A furnace's heating wire, 1 mm thick and carrying 5.2 A, needs a cooler-running end piece that brings the current out of the fibre wall to an M4 terminal stud; there are four a furnace, 1,200 a year. Measured from the stud's centre, the wire's end lies 14 mm higher and is joined between 32 and 44 mm inboard, in a slot 4 mm wide and 2 mm deep that leaves the fibre 20 mm inboard. The heater is offered to the fixed stud from the front, 10.5 mm too low, and then lifted into place; the piece works at about 400 °C, and left and right ends are wanted from one part.

Current has to leave the wall with little heat of its own. A 2 mm wire has four times the section of the 1 mm heating wire and twice its surface, so its surface load is an eighth: 0.2 instead of 1.6 W/cm². It also just fills the slot's depth. FeCrAl, the usual heating alloy, stands the heat in air and welds to the element.

The wire is bent cold, with 3 mm radii on its centre line. It runs straight out from the weld, giving a 12 mm lap, then drops beside the stud and turns up again as a hook 4.4 mm wide inside, 0.2 mm clear of the stud on each side.

The hook opens upward because the heater arrives from below. Its free end stands 5 mm above the stud's centre, so with the heater 10.5 mm low it passes 3.5 mm under the stud. A closed eye could not be lifted on.

All bends lie in one plane, so the same piece turned round serves the other side.

The part in FreeCAD (millimetres):

```python
"""Element tail. The stud's centre is at x = 100, z = 85; x points outboard and z up."""

import math

import FreeCAD as App
import Part
from FreeCAD import Vector

WIRE_BEND, WIRE_HOOK = 3, 3.2  # centre line of bent wires: radius, half width of a hook
ZONE_H = 200
LEAD_D, LEAD_LAP = 2, (56, 68)  # tails of the element, and where they lap its ends in the wall
LEAD_Z = (ZONE_H - LEAD_D) / 2
POST_X = 100
POST_Z = 85


def tail_way():
    """From the lap on the element's end to a hook round the terminal stud."""
    near, far, under = POST_X - WIRE_HOOK, POST_X + WIRE_HOOK, POST_Z - WIRE_HOOK
    return [Vector(x, 0, z) for x, z in ((LEAD_LAP[0], LEAD_Z), (near, LEAD_Z), (near, under), (far, under), (far, POST_Z + 5))]


points = tail_way()
d = LEAD_D
radius = WIRE_BEND

# straight runs joined by quarter bends; every corner is square
edges = []
start = points[0]
for before, corner, after in zip(points, points[1:], points[2:]):
    back = (before - corner).normalize()
    ahead = (after - corner).normalize()
    bend_start = corner + back * radius
    bend_mid = corner + (back + ahead) * (radius * (1 - math.sqrt(0.5)))
    bend_end = corner + ahead * radius
    edges.append(Part.LineSegment(start, bend_start).toShape())
    edges.append(Part.Arc(bend_start, bend_mid, bend_end).toShape())
    start = bend_end
edges.append(Part.LineSegment(start, points[-1]).toShape())
path = Part.Wire(edges)

profile = Part.Wire([Part.makeCircle(d / 2, points[0], points[1] - points[0])])
wire = path.makePipeShell([profile], True, False)

result = wire
Part.show(result)
```
